Something has to hold a silicone boot's collar on the grip of a surgical saw through washing and steam at 134 °C. The relaxed collar is a rounded triangle with corner centres at x -23.5, y ±17 mm, radius 19.55 mm, and x 29.5, y ±2 mm, radius 14.55 mm. Between the collar's lip and the boot's first fold, 2.66 mm of its height is free. The grip's rim just below has the same corner centres with radii of 22 and 17 mm, and gloved fingers slide over both. The shop needs 400 a year.

A closed ring has no clasp to catch a glove or hold dirt, and silicone stretches enough to be pushed through it. I laser-cut it from stainless 304 plate, which needs no tool, then tumble and polish it.

The inner corners have radii of 19.5 and 14.5 mm, 0.05 mm less than the relaxed collar, so the ring squeezes it all round. The outer corners repeat the grip's 22 and 17 mm, which makes the outside flush and leaves a wall of 2.5 mm, stiff enough to keep the long flanks from bowing. The ring is 2.66 mm high and fills the space between lip and fold. It therefore cannot creep along the collar, and it takes the collar along when it is pushed onto the grip.

The model, in CadQuery:

```python
"""Lower band."""

import math
import cadquery as cq

MOUTH = (-23.5, 17, 22, 29.5, 2, 17)
BAND_W = 2.5
LOWER_BAND_T = 2.66


def outline(sizes, inset=0):
    """Four round corners joined by tangents, symmetric about the centre plane."""
    xf, yf, rf, xr, yr, rr = sizes
    rf, rr = rf - inset, rr - inset
    side = math.atan2(yf - yr, xr - xf) + math.asin((rf - rr) / math.hypot(xr - xf, yf - yr))

    def point(x, y, r, t, s):
        return (x + r * math.sin(t), s * (y + r * math.cos(t)))

    def arc(x, y, r, a, b, s):
        return [point(x, y, r, t, s) for t in (a, (a + b) / 2, b)]

    front_right = arc(xf, yf, rf, -math.pi / 2, side, -1)
    rear_right = arc(xr, yr, rr, side, math.pi / 2, -1)
    rear_left = arc(xr, yr, rr, math.pi / 2, side, 1)
    front_left = arc(xf, yf, rf, side, -math.pi / 2, 1)
    return (
        cq.Workplane("XY")
        .moveTo(*front_right[0])
        .threePointArc(*front_right[1:])
        .lineTo(*rear_right[0])
        .threePointArc(*rear_right[1:])
        .lineTo(*rear_left[0])
        .threePointArc(*rear_left[1:])
        .lineTo(*front_left[0])
        .threePointArc(*front_left[1:])
        .close()
    )


sizes = MOUTH
thickness = LOWER_BAND_T

result = outline(sizes).extrude(thickness).cut(outline(sizes, BAND_W).extrude(thickness))
```
